Hold an action camera's case on a quadcopter's top deck, so that it slides in from the left and comes out by hand. 50 a year.

Datum: deck surface, on the centre line, below the case's lower rear edge. That edge is 3.5 mm up; the case leans back 12° and is 22.4 mm deep, 63.2 wide and 44.8 tall. Foam pushes it upward. Its roof has a window, 1.4 to 5.6 mm from the back and from 6.4 mm right to 1.4 mm left of centre. A 3 mm rib begins at the window's left edge.

The lens, 24 mm across, sits 13.5 mm left of centre and 22 mm up the case. Its 34 mm filter begins 3.5 mm ahead of the case, reaches 9.5 mm ahead and needs guarding.

The deck offers a 12.4 mm wide channel, ending 26 mm ahead, with M3 screws from below at 8 and 19 mm. Knocks pull forward with 18 N. Cars reach 60 °C.

The case must slide sideways yet stay put in a knock, so the clip wraps it front, top and back and locks it with a spring. It is one ABS piece, printed on its flat right side, so the sprung arm bends along its layers.

A 4 mm bar rises in front of the case and turns back over its roof as an arm 7 mm wide. A 3 mm hook at the arm's end and a heel on the foot hold the case from behind. A 1 mm barb under the arm drops into the roof's window; lifting the tab frees it. If the arm alone bent by 1 mm over 19 mm, its strain would be 3 x 4 x 1 / (2 x 19²) = 1.7%. The bar bends too, which eases this, but latch wear and the 18 N knock are to be tested.

Flared edges, 1.5 mm deep, lead the case in. The guard beside the lens reaches past the filter and is hollowed to clear it. Two brass inserts in the 12 mm foot take the screws.

The part in FreeCAD (millimetres):

```python
"""Camera clip. Foot with a heel, front bar with the lens guard, and a sprung arm with a hook. The case slides in from the left;
lifting the arm's tab frees it."""

import math
import FreeCAD as App
import Part
from FreeCAD import Vector

INSERT_D = 4
ROOF_FRONT = 81
TILT = 12
LOOKING = Vector(math.cos(math.radians(TILT)), 0, math.sin(math.radians(TILT)))
CAMERA = (21.2, 60.4, 42)           # action camera of the Xiaomi Yi size
CASE_WALL = 1.2
CASE_PLAY = 0.2
CASE_D = CAMERA[0] + CASE_WALL
CASE_H = CAMERA[2] + 2 * (CASE_WALL + CASE_PLAY)
CASE_X, CASE_RISE = 55, 3.5         # the case's lower rear edge, above the top deck
LENS_Y = 13.5
LENS_Z = 22
LENS_D = 24
FILTER_D = 34
FILTER_FROM = 3.5
CLIP_HALF, CLIP_BAND, CLIP_BAR = 6, 7, 4
GUARD_W, GUARD_REACH, GUARD_TOP = 9.5, 11, LENS_Z + 13
CLIP_ROOT, CLIP_PLAY, HOOK = 6, 0.4, 3          # hook and heel stand behind the case
CLIP_LEAD = (2.5, 1.5)                          # length and depth of the chamfers that lead the case in
BARB, BARB_AT, BARB_L = 1, 1.8, 3               # drops into the case's roof and locks it sideways
CLIP_SCREWS = (63, 74)


def polar(r, angle):
    return r * math.cos(math.radians(angle)), r * math.sin(math.radians(angle))


def outline(points, y):
    """A closed wire of x and z points at y; a third number rounds a corner with its own radius."""
    corners = []
    for last, point, following in zip([points[-1], *points[:-1]], points, [*points[1:], points[0]]):
        corner = Vector(point[0], y, point[1])
        r = point[2] if len(point) > 2 else 0
        if not r:
            corners.append((corner, None, corner))
            continue
        before = (Vector(last[0], y, last[1]) - corner).normalize()
        after = (Vector(following[0], y, following[1]) - corner).normalize()
        half = before.getAngle(after) / 2
        middle = (before + after).normalize() * (r / math.sin(half) - r)
        length = r / math.tan(half)
        corners.append((corner + before * length, corner + middle, corner + after * length))
    edges = []
    for last, (start, middle, end) in zip([corners[-1], *corners[:-1]], corners):
        edges.append(Part.LineSegment(last[2], start).toShape())
        if middle is not None:
            edges.append(Part.Arc(start, middle, end).toShape())
    return Part.Wire(edges)


def leaning(forward, up):
    """A point of the tilted camera case, as x and z from the top deck under its rear edge."""
    cos, sin = polar(1, TILT)
    return forward * cos - up * sin, CASE_RISE + forward * sin + up * cos


front, top, root, behind = CASE_D + CLIP_BAR, CASE_H + CLIP_BAR, CASE_D + CLIP_ROOT, -CLIP_PLAY - CLIP_BAR
arm_edge, reach, (run, rise) = CLIP_BAND - CLIP_HALF, CASE_D + GUARD_REACH, CLIP_LEAD
seat = [(root, 0), (CASE_D, 0), (CASE_D, -CLIP_PLAY), (-CLIP_PLAY, -CLIP_PLAY), (-CLIP_PLAY, HOOK), (behind, HOOK)]
foot = [(leaning(behind, HOOK)[0], 0), (ROOF_FRONT - CASE_X, 0), *(leaning(*p) for p in seat)]
band = [(CASE_D, 0, 0), (front, 0, 0), (front, top, 3), (-2, top - 0.5, 1), (-3.5, top + 1.5, 0.8), (-6.5, top, 0.8),
        (behind, CASE_H, 0), (behind + 0.6, CASE_H - HOOK, 0), (-CLIP_PLAY, CASE_H - HOOK, 0), (-CLIP_PLAY, CASE_H, 0), (CASE_D, CASE_H, 0)]
barb = [(-CLIP_HALF, CASE_H), (-CLIP_HALF, CASE_H - BARB), (arm_edge - run - 2 * BARB, CASE_H - BARB), (arm_edge - run, CASE_H)]
guard = [(CASE_D, 0, 0), (root, 0, 0), (root, LENS_Z - 13, 3), (reach + 1, LENS_Z - 11, 0.6), (reach - 1.5, LENS_Z, 30),
         (reach, GUARD_TOP, 1), (CASE_D, GUARD_TOP, 0)]

guard_solid, band_solid = [
    Part.Face(outline([(*leaning(u, v), r) for u, v, r in profile], -CLIP_HALF)).extrude(Vector(0, width, 0))
    for profile, width in ((guard, GUARD_W), (band, CLIP_BAND))]
part = guard_solid.fuse(band_solid).removeSplitter()

for forward, d in ((CASE_D - 1, LENS_D), (CASE_D + FILTER_FROM - 0.3, FILTER_D)):
    x, z = leaning(forward, LENS_Z)
    part = part.cut(Part.makeCylinder(d / 2 + 0.4, GUARD_REACH + 2, Vector(x, LENS_Y, z), LOOKING))

barb_points = []
for y, up in barb:
    x, z = leaning(BARB_AT, up)
    barb_points.append(Vector(x, y, z))
barb_face = Part.Face(Part.makePolygon([*barb_points, barb_points[0]]))
part = part.fuse(barb_face.extrude(LOOKING * BARB_L)).removeSplitter()

foot_solid = Part.Face(outline(foot, -CLIP_HALF)).extrude(Vector(0, 2 * CLIP_HALF, 0))
part = part.fuse(foot_solid).removeSplitter()

# the channel flares toward the left edges of arm and hook, of the guard, and of the heel
for edge, low, high, aft, ahead in ((arm_edge, GUARD_TOP, CASE_H, 1, 1), (GUARD_W - CLIP_HALF, 0, GUARD_TOP, 0, 1), (CLIP_HALF, -CLIP_PLAY, HOOK, 1, 0)):
    sections = []
    for y, flare in ((edge - run, 0), (edge, rise)):
        rear, fore = -CLIP_PLAY - aft * flare, CASE_D + ahead * flare
        sections.append(outline([leaning(*p) for p in ((rear, low), (fore, low), (fore, high + flare), (rear, high + flare))], y))
    part = part.cut(Part.makeLoft(sections, True, False))

for x in CLIP_SCREWS:    # for heat-set inserts M3 x 4
    part = part.cut(Part.makeCylinder(INSERT_D / 2, 12, Vector(x - CASE_X, 0, 0)))

result = part.removeSplitter()
Part.show(result)
```
